Near the tip of a drone's nose, a cross frame must hold the front of the cargo hatch down and stiffen the hull. y runs aft, z up from the ground, x from the centre line.

- Hull skin, 1.2 mm thick. Spline rows, as y: half width, bottom, top, corner bulge. -1,328: 30, 408, 468, 0. -1,230: 98, 356, 541, 5 %. -1,000: 202, 284, 650, 9 %. -700: 290, 227, 742, 11 %.
- The hatch covers the hull above about z 475 here and lifts off. Its ledge, inside the skin, reaches down to about z 455.
- Its tongue, 4 mm thick on the centre line, starts under the hatch between y -1,178 and -1,148 and runs aft and down at 42°.
- A deck, with its underside at z 380, butts against the frame's rear face at y -1,114.
- Two 3 mm leads pass at x -40, z 478.

The tongue pulls up with about 110 N. 40 a year.

What makes this frame awkward is the slope of the hull. Its half width grows by 104 mm in 230 mm, so a 4 mm plate with a square edge would leave a wedge of about 1.8 mm to fill with glue. A flange that follows the skin solves it, and printing in PA12 forms plate and flange together.

The flange is 18 mm long and about 6 mm thick. It stops at z 440, below the hatch. Above that the plate stays 2.4 mm inside the skin, which clears the ledge and lets the hatch come away.

The tongue enters a slot 5 mm wide, with 0.5 mm of play on each side. The slot is tall enough for the tongue's sloping path through the plate. Below it, two 70 × 80 mm windows with round corners save weight, and one of them passes the leads. In its own plane the plate carries 110 N easily.

The tongue's slope also pushes the plate aft, though, with up to 110 × tan 42° = 99 N at z 550, and the skin holds nothing above the flange, 110 mm lower. In a flat plate with a single window 170 mm wide, only 2 × 58 mm would be left beside it. That would give 99 × 110 / (116 × 4² / 6) = 35 MPa, near the limit of PA12, and with a modulus of 1,700 MPa the plate would bend back by about 99 × 110³ / (3 × 1,700 × 116 × 4³ / 12) = 42 mm. The hatch's front could lift by nearly as much.

So two upright ribs stand on the plate's front face at x ±8, 4 mm thick and 40 mm deep. They run from the belly flange up to z 560, 2.4 mm inside the skin, and leave the tongue 4 mm on each side. The 30 mm post between the windows joins them. Together they have a second moment of area of about 85,000 mm⁴, with the ribs' front edges 26 mm from the neutral axis. The deck backs them at z 380, and the belly flange holds their feet 55 mm lower. The bend is then about 99 × 170² × (170 + 55) / (3 × 1,700 × 85,000) = 1.5 mm, and the stress 99 × 170 × 26 / 85,000 = 5 MPa. The hatch's front lifts by little more than 1 mm.

The part in FreeCAD (millimetres):

```python
"""Nose frame. It takes the hatch's tongue. The skin is too steep here for a square edge, so a flange follows it.
Two ribs brace the plate against the tongue's push aft.

It is built in the hull's place, then turned to lie flat: x stays, y is the height above the ground,
and z runs forward from the middle of the plate, which is at y -1116 in the hull."""

import math
import FreeCAD as App
import Part
from FreeCAD import Vector

SKIN = 1.2
BOND = 0.12  # glue line
FRAME = 4
FUSELAGE_ROWS = (
    (-1328, 3, 432, 438, 0), (-1328, 30, 408, 468, 0), (-1230, 98, 356, 541, 5), (-1000, 202, 284, 650, 9),
    (-700, 290, 227, 742, 11), (-350, 313, 194, 800, 8), (0, 298, 187, 799, 6), (350, 254, 240, 757, 6),
    (700, 161, 382, 688, 4), (1000, 60, 534, 634, 0), (1158, 4, 615, 623, 0))
FLANGE_W = 16
HATCH_LIFT = 42
DECK_Z = 380
NOSE_FRAME_Y = -1116
RIB_X, RIB_T, RIB_DEPTH, RIB_TOP = 8, 4, 40, 560  # a rib on each side of the tongue
SPARE = 0.5  # trimmed off the front at the end, which leaves it one flat face
X, Z = Vector(1, 0, 0), Vector(0, 0, 1)
FAR = 5000


def sin(degrees):
    return math.sin(math.radians(degrees))


def cos(degrees):
    return math.cos(math.radians(degrees))


def mix(a, b, t):
    return tuple(p + (q - p) * t for p, q in zip(a, b))


def athwart(y):
    """The place of a flat piece drawn in (x, z)."""
    return App.Placement(Vector(0, y, 0), App.Rotation(X, 90))


def slab(x=(-FAR, FAR), y=(-FAR, FAR), z=(-FAR, FAR)):
    return Part.makeBox(*(max(v) - min(v) for v in (x, y, z)), Vector(min(x), min(y), min(z)))


def ring(points):
    curve = Part.BSplineCurve()
    curve.interpolate(Points=points, PeriodicFlag=True, Parameters=[float(k) for k in range(len(points) + 1)])
    return Part.Wire([curve.toShape()])


def smooth_ring(points):
    """A ring through the points with no kink where it closes."""
    count, poles = len(points), []
    for i in range(count):
        around = sum(((points[i - k] + points[(i + k) % count]) * (math.sqrt(3) - 2) ** k for k in range(1, 16)), Vector())
        poles.append((points[i] + around) * math.sqrt(3))
    curve = Part.BSplineCurve()
    curve.buildFromPoles(poles, True, 3)
    return Part.Wire([curve.toShape()])


class Hull:
    """A streamlined body along y. shoulder: its back is flatter than its belly."""

    def __init__(self, rows, around=24, shoulder=0.0, first_angle=270):
        self.rows = rows
        self.around = around
        self.shoulder = shoulder
        self.first_angle = first_angle

    def row(self, u):
        spans = len(self.rows) - 3
        knots, t = [0] * 3 + list(range(spans + 1)) + [spans] * 3, u * spans
        first = min(max(int(t), 0), spans - 1)
        rows = list(self.rows[first:first + 4])
        for depth in (1, 2, 3):
            for j in range(3, depth - 1, -1):
                low, high = knots[first + j], knots[first + j + 4 - depth]
                rows[j] = mix(rows[j - 1], rows[j], (t - low) / (high - low))
        return rows[3]

    def find(self, y):
        low, high = 0.0, 1.0
        for _ in range(36):
            u = (low + high) / 2
            low, high = (u, high) if self.row(u)[0] < y else (low, u)
        return u

    def skin(self, u, angle):
        """angle: from the top toward +x."""
        y, half, bottom, top, bulge = self.row(u)
        corner = sin(2 * angle) ** 2
        reach = 1 + bulge / 100 * corner * (0.55 + 0.45 * corner) * (1 + self.shoulder * cos(angle))
        x, rise = half * reach * sin(angle), reach * cos(angle)
        z = (top - bottom) / 2 * rise + (top + bottom) / 2
        return Vector(x, y, z)

    def normal(self, u, angle):
        across = self.skin(u, angle + 0.1) - self.skin(u, angle - 0.1)
        along = self.skin(u + 1e-4, angle) - self.skin(u - 1e-4, angle)
        return across.cross(along).normalize()

    def point(self, u, angle, inset):
        out = self.normal(u, angle)
        return self.skin(u, angle) - Vector(out.x, 0, out.z) * (inset / max(1 - out.y ** 2, 0.08))

    def angles(self):
        return [self.first_angle + 360 * k / self.around for k in range(self.around)]

    def body(self, inset, start, end, sections):
        first, last = self.find(start), self.find(end)
        fine = [first + (last - first) * k / 600 for k in range(601)]
        rows, run, count = [self.row(u) for u in fine], [0], sections - 1
        for a, b in zip(rows, rows[1:]):
            run.append(run[-1] + math.dist(a[:4], b[:4]) / math.sqrt(a[1] + 4))
        chosen = [fine[min(range(601), key=lambda i: abs(run[i] - run[-1] * k / count))] for k in range(count + 1)]
        return Part.makeLoft([ring([self.point(u, a, inset) for a in self.angles()]) for u in chosen], True, False, False, 8)

    def outline(self, place, thick, inset):
        """The largest flat piece at that place that stays inside the skin."""
        back, ahead, points = place.inverse(), place.Rotation.multVec(Z), []
        for angle in self.angles():
            both = []
            for face in (-thick / 2, thick / 2):
                y = place.Base.y
                for _ in range(4):
                    spot = back.multVec(self.point(self.find(y), angle, inset))
                    y -= (spot.z - face) / ahead.y
                both.append(Vector(spot.x, spot.y, 0))
            out = back.Rotation.multVec(self.normal(self.find(y), angle))
            points.append(min(both, key=out.dot))
        return Part.Face(smooth_ring(points))


FUSELAGE_HULL = Hull(FUSELAGE_ROWS, 32, shoulder=0.35, first_angle=202.5)


def window(x, y, width, height, radius):
    """A cutter for a flat piece about z = 0."""
    cutter = Part.makeBox(width, height, 4 * FRAME, Vector(x - width / 2, y - height / 2, -2 * FRAME))
    if radius:
        cutter = cutter.makeFillet(radius, [e for e in cutter.Edges if e.BoundBox.ZLength > FRAME])
    return cutter


def nose_body(inset):
    return FUSELAGE_HULL.body(inset, -1275 - inset, -300 + inset, 24)


TONGUE_ROOT = (-1178, -1148)


def tongue_corners():
    top = [Vector(y, FUSELAGE_HULL.point(FUSELAGE_HULL.find(y), 0, SKIN + BOND).z, 0) for y in TONGUE_ROOT]
    return top, Vector(cos(HATCH_LIFT), -sin(HATCH_LIFT), 0)


place = athwart(NOSE_FRAME_Y)
top, down = tongue_corners()
low, high = (corner.y + (NOSE_FRAME_Y + face - corner.x) * down.y / down.x for corner, face in ((top[0], FRAME / 2), (top[1], -FRAME / 2)))

# the flange
part = slab(y=(NOSE_FRAME_Y - FLANGE_W, NOSE_FRAME_Y + FRAME / 2 + 2 * SPARE), z=(0, DECK_Z + 60))
part = part.common(nose_body(SKIN + BOND))
part = part.cut(nose_body(SKIN + 6))

# the plate, with a slot for the tongue and two windows
plate = FUSELAGE_HULL.outline(place, FRAME, 3 * SKIN)
plate = plate.translated(Vector(0, 0, -FRAME / 2 - SPARE)).extrude(Vector(0, 0, FRAME + SPARE))
plate = plate.cut(window(0, (low + high) / 2, FRAME + 1, high - low + 1, 0))
for hand in (-1, 1):
    plate = plate.cut(window(hand * 50, 445, 70, 80, 30))
part = part.fuse(plate.transformed(place.toMatrix()))

rib_body = nose_body(3 * SKIN)
for hand in (-1, 1):  # the ribs stand ahead of the plate, on the post between its windows
    rib = slab((hand * (RIB_X - RIB_T / 2), hand * (RIB_X + RIB_T / 2)), (NOSE_FRAME_Y - FRAME / 2 - RIB_DEPTH, NOSE_FRAME_Y), (0, RIB_TOP))
    part = part.fuse(rib_body.common(rib))

part = part.cut(slab(y=(NOSE_FRAME_Y + FRAME / 2, NOSE_FRAME_Y + FLANGE_W)))

result = part.transformed(place.inverse().toMatrix())
Part.show(result)
```
